A welding robot's arm stands on three switchable lifting magnets, so that two people can move it from cart to workpiece. Design the body that joins arm and magnets; we need 200 a year.

From above: the arm's foot is 149 mm across, on a 2 mm insulating plate. Four M8 screws reach 14 mm into your part on a 132 mm circle, 90° apart. Two 8 mm dowels reach 10 mm in on the same circle, opposite each other and 45° from the screws.

The magnets are 92 long, 68 wide and 48 mm high, with their upright corners cut off by 13 mm at 45° and a lever on top. Each is rated to lift 100 kg and breaks away at 350 kg. Each long side has two M6 threads, 52 mm apart, 25 mm above the underside. Only the magnets may touch the steel. On the cart they stand on a disc 400 mm across.

The arm tips the base with up to 150 N m in any direction. Keep it light to carry.

Tipping decides the layout. Three wings at 120° put the magnets' middles 142 mm out, so their ends lie at 188 mm and stay on the disc. The shortest lever is then 142 + 71 = 213 mm, and a magnet must hold 150 / 0.213 = 704 N. Its rated 100 kg is 981 N, so it holds.

Each wing is a fork with a 68.1 mm gap, 0.1 mm more than the magnet, and is screwed from both sides through 6.6 mm holes. The two tines are 12 mm thick and 40 mm high. At the fork's root they see 704 × 50 = 35 N m, about 6 MPa.

The holes lie 24 mm above the carrier's underside, one less than the magnet's threads, so it hangs 1 mm clear of the steel.

6061, milled from a plasma-cut blank, suits 200 a year without a casting tool. A 96 mm bore takes out 0.8 kg. Inside corners are R7 for the cutter. A 0.8 mm chamfer on top leads the magnets in.

The part in build123d (millimetres):

```python
"""Base carrier."""

import math
from types import SimpleNamespace
from build123d import *

POSE = SimpleNamespace(base=8, foot=45, j1=-54, j2=-28, j3=-90, j4=-4, j5=92, j6=184)  # degrees that each part stands turned on the one before
FOOT_PCD = 132
FOOT_DOWEL = 8
QUARTERS = (45, 135, 225, 315)
HUB_H, HUB_FLAT, HUB_LIFT = 40, 81, 1
MAGNET_W, FORK_PLAY, HUB_EDGE = 68, 0.1, 0.8
WING_OUT, WING_GAP, WING_REACH, WING_ROOT = 46, MAGNET_W + FORK_PLAY, 182, 92
WING_ANGLES = (90, 210, 330)
MAGNET_AT = 142
MAGNET_SCREW_X = 26
MAGNET_SCREW_Z = 25
HUB_BORE, HUB_CORNER, FORK_TIP_R = 96, 7, 1.5
EDGE_BREAK = 0.5  # at 45 degrees, on the cut edges that a hand or a cable meets
METRIC = {2: (0.4, 2.4, 3.8, 1.5), 2.5: (0.45, 2.9, 4.5, 2), 3: (0.5, 3.4, 5.5, 2.5), 4: (0.7, 4.5, 7, 3), 5: (0.8, 5.5, 8.5, 4), 6: (1, 6.6, 10, 5), 8: (1.25, 9, 13, 6)}
DOWN = (Align.CENTER, Align.CENTER, Align.MAX)


def sin(a):
    return math.sin(math.radians(a))


def cos(a):
    return math.cos(math.radians(a))


def polar(r, angles):
    return [(r * cos(a), r * sin(a)) for a in angles]


def copies(piece, places, within=(Location(),)):
    return [a * b * piece for a in places for b in within]


def corners(profile):
    """A half section of (diameter, z) corners, with a chamfer worked in where a corner has a third number."""
    out = []
    for k, (d, z, *size) in enumerate(profile):
        if not size:
            out.append((d, z))
            continue
        for other in (profile[k - 1], profile[(k + 1) % len(profile)]):
            share = size[0] / math.hypot((other[0] - d) / 2, other[1] - z)
            out.append((d + (other[0] - d) * share, z + (other[1] - z) * share))
    return out


def outline(points, plane=Plane.XY, radius=0):
    with BuildSketch(plane) as sketch:
        turn = sum(a[0] * b[1] - a[1] * b[0] for a, b in zip(points, [*points[1:], points[0]]))
        Polygon(*(points if turn > 0 else points[::-1]), align=None)
        if radius:
            fillet(sketch.vertices(), radius)
    return sketch.sketch


def half_section(profile):
    return outline([(d / 2, z) for d, z in corners(profile)], Plane.XZ)


def turned(profile):
    with BuildPart() as part:
        revolve(half_section(profile), Axis.Z)
    return part.part


def tap_depths(m, screw_in):
    """Depth of full thread and of the tap drill, for a screw that goes in so far."""
    pitch = METRIC[m][0]
    return round(screw_in + 1.6 * pitch, 1), round(screw_in + 3.4 * pitch, 1)


def blind_hole(d, depth):
    """A drilled hole from z = 0 downward, with the drill's point."""
    return turned([(0, 0), (d, 0), (d, -depth), (0, -depth - 0.3 * d)])


def tapped_hole(m, screw_in):
    core, (thread, drilled) = m - METRIC[m][0], tap_depths(m, screw_in)
    return turned([(0, 0), (m, 0), (m, -thread), (core, -thread), (core, -drilled), (0, -drilled - 0.3 * core)])


def hole_circle(pcd, angles, z=0):
    return [Pos(x, y, z) for x, y in polar(pcd / 2, angles)]


HUB_BOLTS, HUB_DOWELS = hole_circle(FOOT_PCD, [a + POSE.foot for a in QUARTERS]), hole_circle(FOOT_PCD, (POSE.foot, POSE.foot + 180))


def hub_plan():
    with BuildSketch() as plan:
        root = (HUB_FLAT - WING_OUT * cos(30)) / sin(30)  # where a wing leaves the flat beside it
        fork = [(root, -WING_OUT), (WING_REACH, -WING_OUT), (WING_REACH, -WING_GAP / 2), (WING_ROOT, -WING_GAP / 2)]
        fork += [(x, -y) for x, y in fork[::-1]]
        Polygon(*[(x * cos(a) - y * sin(a), x * sin(a) + y * cos(a)) for a in WING_ANGLES for x, y in fork], align=None)
        fillet([v for v in plan.vertices() if math.hypot(v.X, v.Y) < WING_REACH - 20], HUB_CORNER)  # inside corners
        fillet([v for v in plan.vertices() if math.hypot(v.X, v.Y) > WING_REACH], FORK_TIP_R)
    return plan.sketch


MAGNET_SCREWS = [Plane((x, s * WING_OUT, MAGNET_SCREW_Z), z_dir=(0, s, 0)).location for s in (-1, 1) for x in (-MAGNET_SCREW_X, MAGNET_SCREW_X)]

with BuildPart() as carrier:
    extrude(hub_plan(), HUB_H)
    chamfer(carrier.faces().sort_by(Axis.Z)[-1].edges(), HUB_EDGE)  # leads the magnets in
    chamfer(carrier.faces().sort_by(Axis.Z)[0].edges(), EDGE_BREAK)
    Hole(HUB_BORE / 2)
    add(copies(tapped_hole(8, 14), [Pos(0, 0, HUB_H)], HUB_BOLTS) + copies(blind_hole(FOOT_DOWEL, 11), [Pos(0, 0, HUB_H)], HUB_DOWELS), mode=Mode.SUBTRACT)
    with Locations([Rot(0, 0, a) * Pos(MAGNET_AT, 0, -HUB_LIFT) * place for a in WING_ANGLES for place in MAGNET_SCREWS]):
        Cylinder(3.3, WING_OUT - WING_GAP / 2, align=DOWN, mode=Mode.SUBTRACT)

result = carrier.part
```
